- Task: stiffen the one gantry post that carries two item sensors, so that they keep their aim.
- The post is square steel tube, 75 × 3 mm and 2,245 mm long, standing on a foot plate 10 mm above the floor. A rail crosses its top at 2,255 mm.
- The sensors clip round the post at 1,090 and 1,440 mm above the floor. On the post's front face their clips reach from the right edge to 14 mm right of the centre line; from 1,000 mm above the floor up to the rail, the rest of that face is free. Lower down, at 744 mm, a scanner's arm is welded to it.
- The added stiffness is wanted from front to back, from just below the lower sensor up to near the rail.
- The post is welded and coated in one piece.
- 100 a year.

A thicker tube would make this post different from its three neighbours. A flat strip on its front face adds stiffness only where it is wanted.

The strip is S235, 36 × 6 mm and 1,200 mm long. It starts 1,035 mm above the floor, below the lower sensor, and ends 20 mm under the rail. It passes beside the sensor clips, not under them.

The bare tube has about 716,000 mm⁴ from front to back. The strip's 216 mm² lies outside the wall, where it counts most, and raises this to about 999,000 mm⁴, or 39% more over its length.

It is laser-cut without holes and stitch-welded, since a full seam along one face would pull the post into a bow. It sits 10 mm left of the post's centre line, which leaves 6 mm to the clips. The coat goes on afterwards.

The model, in CadQuery:

```python
"""Post strip, drawn lying flat: y runs up the post from the strip's lower end, 1,035 mm above the floor; x = 0 is the strip's own middle, and z = 0 the face that lies on the post."""

import cadquery as cq

POST_STRIP = (36, 1200, 6)

result = cq.Workplane("XY").box(*POST_STRIP, centered=(True, False, False))
```
